Design the load-bearing frame of a robot forearm. Its rear face is x = 0, on the roll axis; y is left, z up.

- Rear: roll drive output with a 31 mm pilot and eight M4 threads on a 46 mm circle. Cables come through the middle into a loose coil, 70 mm across and 45 mm long.
- Wrist axis across the frame at x 290. The wrist needs 94 mm between the prongs, y ±47, and 56 mm behind its axis. Its round sleeve reaches from 51 to 109 mm off that axis and widens from 94 to 100 mm; it bends by 110° up and down, and meets rubber buffers 3° later.
- Left prong: a reducer with a 64 mm body, its flange on the inner face, eight M3 on a 74 mm circle.
- Right prong: a bearing journal's 54 mm spigot, seated at y −60, six M4 on a 68 mm circle; an 8 mm stop pin 41 mm behind the axis takes 1 kN.
- Motor, 40 mm square, across the frame at x 140, from y 66 to −62. Its plate seats at y 56 on four M4 at ±26 along x and ±31 in z.
- The frame also carries twelve M4 ball studs for the shells, a lid, a side cover, a belt guard, a circuit board, a plug rail, two earth screws and two cable clamps, one of them in a notch of the right wall. Two 5 mm gauge holes serve to set roll and wrist.
- Bending at the rear: 95 N m. 150 a year.

Two wrist bores must line up across a 94 mm slot, and most other faces are seats too. So the frame is milled from one block of 6061. The left bore is 64 mm and the right one 54 mm, so both can be finished from the left in one clamping.

The block is 116 mm wide and 86 mm high. A trough, 80 mm deep, takes coil and motor and leaves side walls of 9 mm and a 6 mm floor. At the motor's window the left wall alone would see 95,000 × 43 / 404,000 = 10 MPa, so thread depth sets the wall more than strength. Pockets 7 mm deep, which leave 2 mm of wall, take out weight.

A 12 mm cross wall ties the prongs together in front of the trough. It would hide the M4 screws of the roll drive, so eight 8 mm holes through it let a straight driver reach them. The right prong is 13 mm thick, the left 9 mm. Outer edges are broken by 0.4 mm. Those of trough, windows, pockets, notch and cable hole are broken by 0.4 mm too, since cables pass there.

The slot ends 71 mm behind the wrist axis, which is too near for a hard stop if the cross wall is square. When the pin meets its buffer at 113°, the sleeve clears a square edge by only 0.8 mm, and it strikes once the buffer gives 0.5 mm. So the wall's upper and lower front edges have a bevel between the prongs, 8 mm along x, 13 mm in z and 56 mm wide. It clears the sleeve by 1.1 mm at 118°, where the buffer has given 41 × 5 × π / 180 = 3.6 mm, and costs the wall a tenth of its section. Its own edges are drawn sharp, and must be broken by 0.4 mm too.

The tool hub, 101 mm across, sits 1 mm ahead of the sleeve. At 113° it meets the upper front edge of the forearm shells, 90 mm behind the wrist axis and 83 mm above it. The shells' designer is asked to set that edge back by 13 mm and the lower one by 2 mm, so that they too are clear up to 118°. The lid, 2 mm thick, ends where the upper bevel begins and clears the sleeve by only 0.2 mm at 118°, so its front edge must go back by 1 mm, which makes that 1.1 mm. Until then the stop isn't free.

CAD program (build123d, mm):

```python
"""Forearm frame. Here its rear face is at x = 145 and the wrist axis at x = 435; J4 is the roll axis, J5 the wrist's."""

import math
from collections import namedtuple
from functools import cache
from build123d import *

FOREARM = 435
UP, DOWN, AHEAD, BACK, LEFT, RIGHT = (0, 0, 1), (0, 0, -1), (1, 0, 0), (-1, 0, 0), (0, 1, 0), (0, -1, 0)
LEAD_IN = 0.5  # chamfer of bores and spigots
BREAK = 0.4
PIN_PLAY = 0.02
PITCH = {3: 0.5, 4: 0.7, 5: 0.8, 6: 1, 8: 1.25, 10: 1.5}
CLEAR = {3: 3.4, 4: 4.5, 5: 5.5, 6: 6.6, 8: 9}


def facing(at, way):
    """A place at a point, with its z along way."""
    return Location(Plane(at, x_dir=UP if way[0] else AHEAD, z_dir=way))


def pitched(x, z, angle, y=0):
    """A place whose z leans by angle from upright toward +x."""
    return Pos(x, y, z) * Rot(0, angle, 0)


def bolt_circle(place, pcd, count, start=0):
    return [place * Rot(0, 0, start + 360 * k / count) * Pos(pcd / 2, 0, 0) for k in range(count)]


def outline(corners, plane=Plane.XY):
    """A face through corners (u, v) or (u, v, radius)."""
    wire = Wire.make_polygon([(c[0], c[1], 0) for c in corners])
    face = Face(wire)
    for u, v, radius in (c for c in corners if len(c) > 2):
        face = face.fillet_2d(radius, [min(face.vertices(), key=lambda p: math.hypot(p.X - u, p.Y - v))])
    return plane * face


def slab(face, start, end, way):
    """The face drawn out along way, from start to end."""
    return Solid.extrude(face.moved(Location(Vector(way) * start)), Vector(way) * (end - start))


def spun(corners, place=Location()):
    """A solid of revolution about z, through corners (r, z) or (r, z, radius)."""
    return place * Solid.revolve(outline(corners, Plane.XZ), 360, Axis.Z)


def block(x0, x1, y0, y1, z0, z1):
    return Solid.make_box(x1 - x0, y1 - y0, z1 - z0, Plane((x0, y0, z0)))


def rounded_box(x0, x1, y0, y1, radius):
    return [(x0, y0, radius), (x1, y0, radius), (x1, y1, radius), (x0, y1, radius)]


Holes = namedtuple("Holes", "kind d depth places above mouth", defaults=[0, 0])


def hole_profile(h):
    r = h.d / 2
    mouth = [(r + h.mouth, 0), (r, -h.mouth)] if h.mouth else [(r, h.above)]
    if h.kind == "tap":
        core = r - PITCH[h.d] / 2
        return [*mouth, (r, -h.depth), (core, -h.depth), (core, -h.depth - 3 * PITCH[h.d]), (0, -h.depth - 3 * PITCH[h.d])]
    if h.kind == "bore":
        return [(r + LEAD_IN, 0), (r, -LEAD_IN), (r, -h.depth), (0, -h.depth)]
    if h.kind == "sink":
        cone = 1.12 * round(h.d - 0.4) + 0.1
        return [(cone, h.above + 0.01), (cone, 0), (r, r - cone), (r, -h.depth), (0, -h.depth)]
    return [*mouth, (r, -h.depth), (0, -h.depth)]


def drill(*rows):
    """Cuts rows of holes from the part that is being built."""
    for h in rows:
        side = hole_profile(h)
        cutter = spun([(0, side[0][1]), *side])
        add([at * cutter for at in h.places], mode=Mode.SUBTRACT)


def spot(place):
    return [round(v, 4) for v in place.position]


SIDE = Plane(origin=(0, 0, 0), x_dir=AHEAD, z_dir=RIGHT)  # a link seen from its right: u forward, v up
NOSE_END = 143


class Gear(namedtuple("Gear", "size flange thick pcd count m body depth stub rise out_d out_pcd out_count out_m shaft bore in_d in_pcd in_m grams stock")):
    """A closed strain wave unit with its own crossed roller bearing and seals. stub: how far the input end stands out; stock: it is a hollow catalogue unit."""

    pilot = property(lambda s: s.shaft + 5 if s.stock else s.size + 8)
    motor_at = property(lambda s: Pos(0, 0, -s.depth - s.stub))
    lift = property(lambda s: HOUSING_FLANGE * s.stock)  # of its flange over the link's seat
    seat_d = property(lambda s: SLEEVES[s.size] if s.stock else s.body)

    def flange_places(self, mount):
        return bolt_circle(mount, self.pcd, self.count, 180 / self.count)

    def dowel_place(self, mount):
        return mount * Pos(self.pcd / 2, 0, 0)

    def pin_places(self, way, count=2):
        return bolt_circle(facing((0, 0, 0), way), self.in_pcd, count)

    def output_places(self, face):
        return bolt_circle(face, self.out_pcd, self.out_count, 180 / self.out_count)


HOUSING_FLANGE, SLEEVES = 4, {32: 123, 20: 78, 14: 58}  # a catalogue unit sits in a sleeve of its motor housing, and its screws hold both
GEAR_20 = Gear(20, 95, 8, 84, 12, 3, 74, 25.5, 6, 19, 62, 46, 8, 4, 26, 21, 34, 27.5, 3, (938, 276, 120), True)
GEAR_17 = Gear(17, 84, 7, 74, 8, 3, 64, 30, 14, 11, 54, 40, 12, 3, 8, 0, 8, 0, 0, (590, 143, 25), False)  # its input shaft stands out for the pulley
RAIL_SCREWS = [Pos(9.5, y, 0) for y in (-25, 25)]
CENTRING, TUBE_FLANGE = 2, 2  # a ring stands this far in the output's recess and in the link's, under the flange of the cable tube
TRUNNION_SPIGOT = 54
TRUNNION_PCD = 68
Stop = namedtuple("Stop", "r pin length sunk width depth head m span bore", defaults=[None, 0, 0, 0])
STOPS = {"J2": Stop(55, 20, 28, 0, 21, 13, (48, 24), 5, 34, 15), "J3": Stop(48, 12, 28, 0, 13, 13, (38, 15), 4, 25), "J5": Stop(41, 8, 20, 0.5, 9, 5)}


def trunnion_circle(seat, start=0):
    return bolt_circle(seat, TRUNNION_PCD, 6, start)


MASTER_D = 5  # a gauge pin goes through a reamed hole of one link into the next when the axis stands at its setting angle


def about_joint(joint, angle, y, x=0, z=0):
    """A place on the circle of a level joint's stop, at an angle from forward toward up, looking outward, with its x along the circle."""
    side = math.copysign(1, y)
    return facing((x, y, z), (0, side, 0)) * Rot(0, 0, -side * angle) * Pos(STOPS[joint].r, 0, 0) * Rot(0, 0, 90)


PIN_ANGLES = {"J2": -107.5, "J3": -62, "J5": 180}  # of the stop pins, from forward toward up: that of J5 is straight behind its axis
BELT_CENTRES = 150
CLAMP_W = 12
CLAMP_SCREWS = [Pos(x, 0, 0) for x in (-21.5, 21.5)]
HUB_SCREWS = [Pos(x, y, 0) for x in (-28, 28) for y in (-16, 16)]
Fittings = namedtuple("Fittings", "studs boards bonded windows")
UPRIGHT = Rot(0, 0, 90)
J4_MASTER = (-37, 37)  # y and z, about J4
FRAME_START, FRAME_HALF, FRAME_RIGHT, FRAME_LEFT, FRAME_GAP = NOSE_END + 2, 43, 60, 56, 47
FRAME_TROUGH, FRAME_FLOOR, FRAME_SLOT = (156, 352, -51, 47), -37, 364
SERVO_X = FOREARM - BELT_CENTRES
SERVO_WINDOW, TAIL_WINDOW = (SERVO_X - 27, SERVO_X + 32, -23, 23), (SERVO_X - 22, SERVO_X + 46, -20, 20)  # in the left wall, and for the motor's tail and the cables in the right one
FRAME_POCKETS, FRAME_POCKET_DEEP = [(214, 240, -21, 21), (170, 194, -21, 21)], 7  # in both walls, to save weight
SLEEVE_BEVEL = 8, 13, 28  # along x, in z, and half its width: room for the bent wrist's sleeve at the front edges of the cross wall
SERVO_SLOTS = [Pos(x, y, 0) for x in (-26, 26) for y in (-31, 31)]
SERVO_PLATE_AT = facing((SERVO_X, FRAME_LEFT, 0), LEFT)
J4_FACE = facing((FRAME_START, 0, 0), BACK)
J5_LEFT, J5_RIGHT = facing((FOREARM, FRAME_LEFT, 0), LEFT), facing((FOREARM, -FRAME_RIGHT, 0), RIGHT)
J5_PIN_AT = about_joint("J5", PIN_ANGLES["J5"], -FRAME_RIGHT, FOREARM)
GUARD_SCREWS = [Pos(67, y, 0) for y in (-21, 21)]
FORE_HUB_AT = Pos(327, -2, FRAME_FLOOR) * UPRIGHT
FRAME_WAY = 27  # clear of the cables from J4, which turn freely in their tube
COIL_X = 187
COIL_PITCH = 27
COIL_CLAMP_AT, COIL_NOTCH = Pos(COIL_X + 1.5 * COIL_PITCH, -54.5, 26), 54  # in a notch of the right wall
J4_FRONT, J4_INSIDE = (facing((x, 0, 0), AHEAD) for x in (FRAME_SLOT, FRAME_TROUGH[0]))
SIDE_COVER_AT = facing((0, -FRAME_RIGHT, 0), RIGHT)  # its x is forward, its y is up
FORE_RAIL_AT, FORE_CLAMP_AT = SIDE_COVER_AT * Pos(283, 0, 0), SIDE_COVER_AT * Pos(339, 2, 0) * UPRIGHT
FORE_EARTHS = [SIDE_COVER_AT * Pos(208, -22, 0) * UPRIGHT, SIDE_COVER_AT * Pos(272, -35, 0)]  # a screw for each wire
LID_AT = Pos(0, 0, FRAME_HALF)
LID_SCREWS = [Pos(x, y, 0) for x in (175, 275, 330) for y in ((FRAME_TROUGH[2] - FRAME_RIGHT) / 2, (FRAME_TROUGH[3] + FRAME_LEFT) / 2)]
SIDE_COVER_SCREWS = [Pos(*at) for at in ((202, 8), (245, -38), (344, -38), (344, 38))]
FORE_STUD_Z, NOSE_STUD_X = 31, 399  # each shell has three pairs of studs, the foremost beside the wrist
RIGHT_FORE = Fittings([facing((x, -FRAME_RIGHT, z), RIGHT) for x in (185, 358.5, NOSE_STUD_X) for z in (-FORE_STUD_Z, FORE_STUD_Z)], [facing((262, -89, 0), RIGHT) * UPRIGHT], [Pos(260, 0, 72)], [Pos(260, 0, 86)])
LEFT_FORE = Fittings([facing((x, FRAME_LEFT, z), LEFT) for x in (204, 372, NOSE_STUD_X) for z in (-FORE_STUD_Z, FORE_STUD_Z)], [facing((238, 83, 0), LEFT) * UPRIGHT.inverse()], [pitched(252, -60, 175.5)], [pitched(253, -74.7, 175.5)])
FRAME_HOLES = [
    Holes("bore", GEAR_20.pilot, CENTRING + TUBE_FLANGE, [J4_FACE]), Holes("spot", FRAME_WAY, FRAME_TROUGH[0] - FRAME_START + 1, [J4_INSIDE], mouth=BREAK), Holes("drill", CLEAR[4], FRAME_TROUGH[0] - FRAME_START, GEAR_20.output_places(J4_FACE)),
    Holes("drill", 8, FRAME_SLOT - FRAME_TROUGH[1], GEAR_20.output_places(J4_FRONT)),  # a straight driver reaches the screws of J4 through these
    Holes("ream", MASTER_D, FRAME_SLOT - FRAME_TROUGH[1] + 1, [J4_FRONT]), Holes("ream", MASTER_D, 8, [facing((FRAME_START, *J4_MASTER), BACK)]),
    Holes("bore", GEAR_17.body, FRAME_LEFT - FRAME_GAP + 1, [J5_LEFT]), Holes("drill", CLEAR[3], FRAME_LEFT - FRAME_GAP, GEAR_17.flange_places(J5_LEFT)),
    Holes("bore", TRUNNION_SPIGOT, FRAME_RIGHT - FRAME_GAP + 1, [J5_RIGHT]), Holes("tap through", 4, FRAME_RIGHT - FRAME_GAP, trunnion_circle(J5_RIGHT, 30)), Holes("ream", STOPS["J5"].pin + PIN_PLAY, FRAME_RIGHT - FRAME_GAP + 1, [J5_PIN_AT]),
    Holes("tap through", 4, 9, RIGHT_FORE.studs[:2] + LEFT_FORE.studs[:2] + LEFT_FORE.studs[4:] + FORE_EARTHS[:1] + [SERVO_PLATE_AT * at for at in SERVO_SLOTS]),
    Holes("tap", 4, 8, LEFT_FORE.studs[2:4] + RIGHT_FORE.studs[2:] + FORE_EARTHS[1:] + [clamp * at for clamp in (FORE_CLAMP_AT, COIL_CLAMP_AT) for at in CLAMP_SCREWS] + [SERVO_PLATE_AT * at for at in GUARD_SCREWS]),
    Holes("tap", 3, 7, [FORE_RAIL_AT * at for at in RAIL_SCREWS] + [SIDE_COVER_AT * at for at in SIDE_COVER_SCREWS] + [LID_AT * at for at in LID_SCREWS]),
    Holes("tap through", 3, FRAME_HALF + FRAME_FLOOR, [facing((*spot(FORE_HUB_AT * at)[:2], -FRAME_HALF), DOWN) for at in HUB_SCREWS])]


def frame_outline(grow=0):
    half = FRAME_HALF + grow
    with BuildSketch(SIDE, mode=Mode.PRIVATE) as side:
        with Locations((FOREARM, 0)):
            Circle(half)
            Rectangle(FOREARM - FRAME_START, 2 * half, align=(Align.MAX, Align.CENTER))
    return side.sketch.face()


def frame_slot():
    return outline([(FRAME_SLOT, -FRAME_GAP, 18), (FOREARM + 70, -FRAME_GAP), (FOREARM + 70, FRAME_GAP), (FRAME_SLOT, FRAME_GAP, 18)])


def sleeve_bevels():
    """What the cross wall's upper and lower front edges lose; each cutter runs on past the wall."""
    deep, high, half = SLEEVE_BEVEL
    corners = [(FRAME_SLOT - 2 * deep, FRAME_HALF + high), (FRAME_SLOT + deep, FRAME_HALF - 2 * high), (FRAME_SLOT + deep, FRAME_HALF + high)]
    return [slab(outline([(u, way * v) for u, v in corners], SIDE), -half, half, LEFT) for way in (1, -1)]


def edge_break(u0, u1, v0, v1, radius, plane, way=1):
    """What a chamfer takes off the edge of an opening in a face; way: -1 if the face looks against the plane's normal."""
    def rim(grow):
        corners = rounded_box(u0 - grow, u1 + grow, v0 - grow, v1 + grow, radius + grow)
        return outline(corners if radius else [c[:2] for c in corners], plane.offset(way * (grow - BREAK))).outer_wire()

    return Solid.make_loft([rim(-BREAK), rim(2 * BREAK)], ruled=True)


def frame_breaks():
    """For the edges of trough, notch, windows and pockets, where cables pass."""
    x, y, z = spot(COIL_CLAMP_AT)
    notch, top = (x - COIL_NOTCH / 2, x + COIL_NOTCH / 2), Plane.XY.offset(FRAME_HALF)
    left = [(SIDE.offset(-FRAME_LEFT), -1), (SIDE.offset(-FRAME_TROUGH[3]), 1)]  # the outside and the inside of each wall
    right = [(SIDE.offset(FRAME_RIGHT), 1), (SIDE.offset(-FRAME_TROUGH[2]), -1)]
    return [edge_break(*FRAME_TROUGH, 14, top), edge_break(*notch, y - CLAMP_W, y + CLAMP_W, 0, top),
            *(edge_break(*notch, z, z + FRAME_HALF, 0, *face) for face in right),
            *(edge_break(*window, 5.5, *face) for window, wall in ((SERVO_WINDOW, left), (TAIL_WINDOW, right)) for face in wall),
            *(edge_break(*pocket, 5.5, *wall[0]) for pocket in FRAME_POCKETS for wall in (left, right))]


@cache
def make_forearm_frame():
    with BuildPart() as frame:
        add(slab(frame_outline(), -FRAME_RIGHT, FRAME_LEFT, LEFT))
        add(slab(frame_slot(), -FRAME_HALF, FRAME_HALF, UP), mode=Mode.SUBTRACT)
        rear, (right, *_, left) = frame.faces().sort_by(Axis.X)[0], frame.faces().filter_by(Axis.Y).sort_by(Axis.Y)
        slot = frame.edges().filter_by(lambda e: e.center().X > FRAME_START and abs(e.center().Y) < FRAME_GAP + 0.1).filter_by(Axis.Z, reverse=True)
        chamfer({*rear.edges(), *right.edges(), *left.edges(), *slot}, BREAK)
        add(slab(outline(rounded_box(*FRAME_TROUGH, 14)), FRAME_FLOOR, FRAME_HALF, UP), mode=Mode.SUBTRACT)
        for window, way in ((SERVO_WINDOW, LEFT), (TAIL_WINDOW, RIGHT)):
            add(slab(outline(rounded_box(*window, 5.5), SIDE), 0, FRAME_RIGHT, way), mode=Mode.SUBTRACT)
        for pocket in FRAME_POCKETS:
            add([slab(outline(rounded_box(*pocket, 5.5), SIDE), y - FRAME_POCKET_DEEP, y, way) for y, way in ((FRAME_LEFT, LEFT), (FRAME_RIGHT, RIGHT))], mode=Mode.SUBTRACT)
        add(COIL_CLAMP_AT * block(-COIL_NOTCH / 2, COIL_NOTCH / 2, -CLAMP_W, CLAMP_W, 0, FRAME_HALF), mode=Mode.SUBTRACT)
        for cutter in sleeve_bevels() + frame_breaks():
            add(cutter, mode=Mode.SUBTRACT)
        drill(*FRAME_HOLES)
    return frame.part


result = make_forearm_frame()
```
